This mast carries a cantilever parasol's boom carriage on its front and hides the hand winch. Measure from the ground, mid-width, and plane D, which faces the shade.

- Steel stand tube, 80 deep x 60 wide, front face on D, rises inside to 800 mm. Supports carry the mast's foot at 59.
- Gearbox, 51 deep x 55 wide, bears on D from 938 to 1,060. Its 25 mm shaft runs forward at 985 to a 64 mm spool, 6.5 ahead of D. A 33 mm bearing leaves sideways at 1,022, 23.5 behind D.
- Six 48.4 mm rollers travel from 1,441 to 2,438, axles 30.5 ahead of D, outer faces 27.8 off centre. The carriage's 33 mm wide legs come out forwards.
- Travel stops and a rope sheave mount in the rollers' path.
- A tie strap hangs from a 4.8 mm tapping screw at 2,200, 12 behind D, in the side away from the 33 mm bearing.
- The stay's head, with an 81 x 55 block behind D, closes the top at 3,059.

Foot moment 3.5 kNm, twist 460 Nm. Outdoors, hand-carried. 600 a year.

The same section serves the whole height, so I extrude it in 6063-T6, saw it to 3,000 mm, drill it in a jig and anodise it. Aluminium keeps it light enough to carry.

A 6 mm web stands with its back on D. Behind it is a closed chamber for stand tube, gearbox and head block; in front is the track. Six millimetres gives an M6 thread one diameter of depth for stops and sheave, and still clears the spool by 0.5.

The track is 49 mm deep, which leaves the rollers 0.3 a side. Its 36 mm slot passes the 33 mm legs and a screwdriver, and 5.5 mm lips hold the rollers in. Small ribs guide the roller faces. In the chamber, ribs and the bosses of two screw ports stand 30.8 off centre and guide the 60 mm tube. The ports are tapped M6 at the top for the head. The outside is a 145 x 85 barrel with shallow reeds.

CAD program (CadQuery, mm):

```python
"""Mast. z is up from the ground, y from mid-width, x forward from the middle of the barrel's depth; plane D is at x = 12."""

import cadquery as cq
from math import atan, cos, degrees, hypot, radians, sin, sqrt, tan

MAST = (145, 85, 235, 6)
MAST_WALL = 3
MAST_FOOT, MAST_TOP, REEDS, REED_PITCH, REED_R = 59, 3059, 7, 20, 60
WEB_X, WEB, LIP, TRACK_SLOT = 15, 6, 5.5, 36  # the web parts the chamber from the track
BACK, TRACK_BACK, TRACK_FRONT = MAST_WALL - MAST[0] / 2, WEB_X + WEB / 2, MAST[0] / 2 - LIP
MAST_RIBS = [(-45, 30.8), (56, 28.4)]  # guide the stand tube, and the rollers by their faces
TRACK_WALL = [(TRACK_BACK, 38), (MAST_RIBS[1][0], 32.6), (MAST_RIBS[1][0], 31.2), (TRACK_FRONT, 28.8)]  # its inside: thicker than the chamber's, and clear of the spool
PORTS, PORT_CORE, PORT_SLIT, PORT_DEPTH = [(9, 35), (9, -35)], 5, 3, 17  # an open screw port at each end of the web, tapped M6 at the top
PORT_BOSS = 10
PORT_FACE = 30.8
STAND_SCREWS = [(y, z) for z in (110, 170, 700, 760) for y in (12, -12)]
HEAD_SCREWS = [(y, z) for z in (-12, -40) for y in (19, -19)]
STRAP_Z = 2200
PILOT = 3.8
CRANK_X = -11.5
CRANK_Z = 1022
MODULE = 3
TEETH = 12
SHIFT = 0.4
WORM_D = 35
HELIX = degrees(atan(MODULE / WORM_D))
WHEEL_D = MODULE * TEETH / cos(radians(HELIX))
CENTRES = (WORM_D + WHEEL_D) / 2 + SHIFT * MODULE
HOUSING_SCREWS = [(y, z) for z in (30, -76) for y in (10.5, -10.5)]
WHEEL_BUSH = (25, 28, 35, 1.5, 11.5)
BLOCK_AT = (-13.5, 2720)
BLOCK_SCREWS = [(5, 35), (5, -35)]
NECK = 33
STROKE = 787
PIVOT_Z = 2333
CARRIAGE_HALF = 145
STOP = (12, 35, 30)
STOP_SCREW_Y = 10.5
STOPS_Z = (PIVOT_Z - STROKE - CARRIAGE_HALF - STOP[2] / 2, PIVOT_Z + CARRIAGE_HALF + STOP[2] / 2)


def foot():
    return cq.Workplane("XY", origin=(0, 0, MAST_FOOT))


def barrel(section, inset=0):
    depth, width, flank, corner = section
    x = depth / 2 - inset
    y = width / 2 - flank + sqrt((flank - inset) ** 2 - x**2)
    crown = width / 2 - inset
    return (
        foot()
        .moveTo(-x, -y)
        .threePointArc((0, -crown), (x, -y))
        .lineTo(x, y)
        .threePointArc((0, crown), (-x, y))
        .close()
        .extrude(MAST_TOP - MAST_FOOT)
        .edges("|Z")
        .fillet(corner - inset)
    )


def reeds():
    """Both reeded flanks, running past the barrel's ends."""
    pitch = REED_PITCH / MAST[2]
    reach = MAST[2] - REED_R - 0.02
    middle = MAST[1] / 2 - MAST[2]
    valley = reach * cos(pitch / 2) + sqrt(REED_R**2 - (reach * sin(pitch / 2)) ** 2)
    last = pitch * (REEDS - 1) / 2
    end_x = reach * sin(last) + REED_R * sin(0.6)
    end_y = middle + reach * cos(last) + REED_R * cos(0.6)
    outline = foot().moveTo(-end_x, end_y)
    for s in (1, -1):
        for i in range(REEDS):
            a = i * pitch - last
            crest = (s * (reach + REED_R) * sin(a), s * (middle + (reach + REED_R) * cos(a)))
            b = a + pitch / 2
            to = (end_x, end_y) if i == REEDS - 1 else (valley * sin(b), middle + valley * cos(b))
            outline = outline.threePointArc(crest, (s * to[0], s * to[1]))
        if s == 1:
            outline = outline.lineTo(end_x, -end_y)
    return outline.close().extrude(MAST_TOP - MAST_FOOT)


def rounded(corners):
    """A prism over the mast's length, its corners at (x, y, radius)."""
    outline = foot()
    for i, (x, y, r) in enumerate(corners):
        corner = cq.Vector(x, y)
        u = (cq.Vector(*corners[i - 1][:2]) - corner).normalized()
        v = (cq.Vector(*corners[(i + 1) % len(corners)][:2]) - corner).normalized()
        half = u.getAngle(v) / 2
        start, end = corner + u * (r / tan(half)), corner + v * (r / tan(half))
        mid = corner + (u + v).normalized() * (r / sin(half) - r)
        outline = outline.lineTo(start.x, start.y) if i else outline.moveTo(start.x, start.y)
        outline = outline.threePointArc((mid.x, mid.y), (end.x, end.y))
    return outline.close().extrude(MAST_TOP - MAST_FOOT)


def end_holes(d, x0, x1, *places):
    """Holes along x from x0 to x1, at (y, z)."""
    return cq.Workplane("YZ", origin=(x0, 0, 0)).pushPoints(places).circle(d / 2).extrude(x1 - x0)


def block(x, y, depth, width):
    return (
        cq.Workplane("XY", origin=(x, y, MAST_FOOT))
        .box(depth, width, MAST_TOP - MAST_FOOT, centered=(True, True, False))
    )


def chamber():
    web_back = WEB_X - WEB / 2
    hollow = barrel(MAST, MAST_WALL).cut(block(web_back + MAST[0] / 2, 0, MAST[0], 2 * MAST[1]))
    x, tip = MAST_RIBS[0]
    height = MAST[1] / 2 - x * x / 2 / MAST[2] - 2 - tip
    for s in (1, -1):
        hollow = hollow.cut(block(x, s * (tip + height / 2), 3, height))
        hollow = hollow.cut(block(PORTS[0][0], s * (PORT_FACE + PORT_BOSS / 2), PORT_BOSS, PORT_BOSS))

    port_x, port_y = PORTS[0]
    mouth = port_y - sqrt(PORT_CORE**2 - PORT_SLIT**2) / 2
    ports = (
        foot()
        .moveTo(port_x - PORT_SLIT / 2, -mouth)
        .lineTo(port_x - PORT_SLIT / 2, mouth)
        .threePointArc((port_x, port_y + PORT_CORE / 2), (port_x + PORT_SLIT / 2, mouth))
        .lineTo(port_x + PORT_SLIT / 2, -mouth)
        .threePointArc((port_x, -port_y - PORT_CORE / 2), (port_x - PORT_SLIT / 2, -mouth))
        .close()
        .extrude(MAST_TOP - MAST_FOOT)
    )

    def on_face(e):
        return abs(abs(e.Center().y) - PORT_FACE) < 0.01

    def on_flank(e):
        c = e.Center()
        return c.x > -50 and abs(hypot(c.x, abs(c.y) + MAST[2] - MAST[1] / 2) - MAST[2] + MAST_WALL) < 0.01

    return (
        hollow.union(ports)
        .edges("|Z")
        .filter(on_face)
        .fillet(0.6)
        .edges("|Z")
        .filter(on_flank)
        .fillet(1)
    )


def track():
    (x0, y0), (x1, y1), (x2, y2), (x3, y3) = TRACK_WALL
    tip = MAST_RIBS[1][1]
    side = [
        (x0, y0, 1.5),
        (x1 - 1.5, y1 + 1.5 * (y0 - y1) / (x1 - x0), 1.5),
        (x1 - 1.5, tip, 0.6),
        (x2 + 1.5, tip, 0.6),
        (x2 + 1.5, y2 - 1.5 * (y2 - y3) / (x3 - x2), 1.5),
        (x3, y3, 1.5),
        (x3, TRACK_SLOT / 2, 1),
        (MAST[0] / 2 + LIP, TRACK_SLOT / 2, 1),
    ]
    return rounded(side + [(x, -y, r) for x, y, r in side[::-1]])


MAST_SCREWS = [(y, MAST_TOP + z) for y, z in HEAD_SCREWS]  # M6
WINCH_SCREWS = [(y, CRANK_Z + z) for y, z in HOUSING_SCREWS]  # M6
STOP_SCREWS = [(s * STOP_SCREW_Y, z) for s in (1, -1) for z in STOPS_Z]  # M6
SHEAVE_SCREWS = [(BLOCK_AT[0] + y, BLOCK_AT[1] + z) for y, z in BLOCK_SCREWS]  # M6
SHAFT_WAY = WHEEL_BUSH[0] + 2  # through the web

crank_hole = cq.Workplane("XZ", origin=(CRANK_X, 0, CRANK_Z)).circle(NECK / 2 + 0.5).extrude(50)
strap_hole = cq.Workplane("XZ", origin=(0, 50, STRAP_Z)).circle(PILOT / 2).extrude(50)
port_holes = (
    cq.Workplane("XY", origin=(0, 0, MAST_TOP - PORT_DEPTH))
    .pushPoints(PORTS)
    .circle(3)
    .extrude(PORT_DEPTH)
)

mast = (
    reeds()
    .intersect(barrel(MAST))
    .cut(chamber())
    .cut(track())
    .edges("|Z")
    .filter(lambda e: e.Center().x > MAST[0] / 2 - 0.01 and abs(abs(e.Center().y) - TRACK_SLOT / 2) < 0.01)
    .fillet(1)
    .cut(crank_hole)
    .cut(strap_hole)
    .cut(port_holes)
    .cut(end_holes(6.6, BACK - 5, BACK + 1, *MAST_SCREWS))
    .cut(end_holes(SHAFT_WAY, WEB_X - WEB, WEB_X + WEB, (0, CRANK_Z - CENTRES)))
    .cut(end_holes(6.6, WEB_X - WEB, WEB_X + WEB, *WINCH_SCREWS, *STAND_SCREWS))
    .cut(end_holes(6, WEB_X - WEB, WEB_X + WEB, *STOP_SCREWS, *SHEAVE_SCREWS))
)

result = mast
```
